A wafer magazine is carried by two U-shaped folding handles, and this part holds them and passes their load to the side walls. From the centre of its top face: the walls' seats are 215.4 apart and 120 long, with M4 screws 4.5 down at 0 and ±55.5 front to back.

The handles are 106.7 across their legs and 8 thick. They turn on 3.9 mm shafts that run front to back, 21.5 either side of centre and 4 down, and reach 59.5 outwards and 4.5 inwards. Folded, they must lie flush and be easy to pick up; raised, they swing past upright. M3 x 7 ball plungers hold them folded, acting on the outside of each leg 16 out from the shaft. Shafts and plungers must be locked from above. Each of the four legs pulls up with 88 N at worst. Trays move 16 below the top face.

Flush handles need a pocket, so this is a 13 mm plate of 6061 with a well of 193 x 107, 11 deep, milled from the top. A floor of 2 remains and covers the middle of the trays.

The well is 0.3 longer than the handles are wide, so the legs run close to the walls and bend the shafts little. The 3 mm below the folded handles lets them be pushed down slightly. Beyond each grip, 15.5 mm stays free for a finger.

The end walls are 6.5 thick and carry the shafts in reamed 4 mm bores. An M3 set screw above each bore leaves 3.5 of that width. With 2 mm of metal over the bore, 88 N shears it at 88 / (2 × 2 × 3.5) = 6 MPa. The plungers' M3 threads run through the same walls, each under an M2.5 set screw.

CAD program (CadQuery, mm):

```python
"""Handle plate. Its top face is z = 0."""

import cadquery as cq

SIDES = (-1, 1)
CORE = {2: 1.6, 2.5: 2.05, 3: 2.5, 4: 3.3}  # tap drills
WIDTH = 230
PLATE = 8
GROOVE_DEEP = 0.7
SPAN = WIDTH - 2 * (PLATE - GROOVE_DEEP)  # between the seats in the side walls
DECK_SCREWS = (-55.5, 0, 55.5)
SCREW_EDGE = 4.5
FRAME_THREAD, FRAME_DRILL = 8.4, 9.5
POCKET_R = 10
DECK_L, DECK_T = 120, 13
WELL_W, WELL_L, WELL_DEEP = 193, 107, 11
PIVOT_X = 21.5
PIVOT_DOWN = 4
PIVOT_D = 4
DETENT_ARM, SET_SCREW_Y = 16, 57


def end_threads(body, ys, z):
    """Blind M4 threads in both ends of a cross member."""
    for end in ("<X", ">X"):
        body = (
            body.faces(end)
            .workplane(origin=(0, 0, z))
            .pushPoints([(y, 0) for y in ys])
            .cboreHole(CORE[4], 4, FRAME_THREAD, FRAME_DRILL)
        )
    return body


well = (
    cq.Workplane("XY")
    .rect(WELL_W, WELL_L)
    .extrude(-WELL_DEEP)
    .edges("|Z")
    .fillet(POCKET_R)
)
deck = cq.Workplane("XY").rect(SPAN, DECK_L).extrude(-DECK_T).cut(well)
deck = end_threads(deck, DECK_SCREWS, -SCREW_EDGE)

# shaft bores and plunger threads, each under a set screw
for x, bore, thread in ((PIVOT_X, PIVOT_D, 3), (PIVOT_X + DETENT_ARM, 3, 2.5)):
    deck = (
        deck.faces("<Y")
        .workplane(origin=(0, 0, 0))
        .pushPoints([(s * x, -PIVOT_DOWN) for s in SIDES])
        .hole(bore)
    )
    deck = (
        deck.faces(">Z")
        .workplane(origin=(0, 0, 0))
        .rarray(2 * x, 2 * SET_SCREW_Y, 2, 2)
        .hole(thread, PIVOT_DOWN)
    )

result = deck
```
